A cross member closes the root of the middle prong in the welded frame of an indoor pallet carrier; x is measured from the machine's centre plane and z from the ground. It stands on a floor plate at z = 31 and meets a 12 mm bridge plate at z = 155, which flexes over open lanes from x = 298 to 365.5 on each side, where slides pass from x = 300.9 outward; the prong's two 6 mm walls meet its rear face at x = ±117 to ±123 and bring 3.9 kN and 1.8 kN m from half of a 1,000 kg load, and a rest for a parked fork joins that face at x = ±198 to ±238, z = 109 to 115. Cable bundles up to 13 mm thick and their plugs must pass between those walls into the front bay, and 300 are needed a year.

The part ties the prong's walls to floor and bridge, and must neither block the cables nor enter the slide lanes. It is one flat piece of 8 mm S355, laser-cut and welded in, so it needs no tool of its own.

It ends at x = ±298, 2.9 short of the slides. A window 220 wide and 95 high, with 12 mm corners, lets the cables through and stops 7 inside the prong's walls, so their welds land on solid plate. The fork rests also meet solid plate.

The bridge bends over the lanes, and a square end would stop that bending abruptly at the weld. A half-round notch of 20 mm radius in each end leaves a lip only 8 deep under the bridge, so the stiffness fades out towards the lane.

The part in build123d (millimetres):

```python
"""Bulkhead. Its ends run out in soft toes under the bridge, which flexes over the lanes."""

from build123d import *

DECK_Z = 170
COVER_T = 3
CLEARANCE = 25
PLATE = 6
RIB_T = 8
BRIDGE_T = 12
FLOOR_Z, FRAME_Z = CLEARANCE + PLATE, DECK_Z - COVER_T
BRIDGE_Z = FRAME_Z - BRIDGE_T
LANE_X = (298, 346)
RELIEF_R = 20
RELIEF_TOE = 8


def area(a0, a1, b0, b1, r=0, mode=Mode.ADD):
    """A rectangle of the open sketch, from edge to edge."""
    with Locations(((a0 + a1) / 2, (b0 + b1) / 2)):
        if r:
            RectangleRounded(abs(a1 - a0), abs(b1 - b0), r, mode=mode)
        else:
            Rectangle(abs(a1 - a0), abs(b1 - b0), mode=mode)


def window(a0, a1, b0, b1, r=0):
    area(a0, a1, b0, b1, r, Mode.SUBTRACT)


def both_sides(points):
    return points + [(-a, b) for a, b in points[::-1] if a]


def holes(points, d):
    with Locations(*points):
        Circle(d / 2, mode=Mode.SUBTRACT)


with BuildPart() as p:
    with BuildSketch(Plane.XZ):
        area(-LANE_X[0], LANE_X[0], FLOOR_Z, BRIDGE_Z)
        window(-110, 110, 48, 143, 12)
        holes(both_sides([(LANE_X[0], BRIDGE_Z - RELIEF_TOE - RELIEF_R)]), 2 * RELIEF_R)
    extrude(amount=RIB_T / 2, both=True)

result = p.part
```
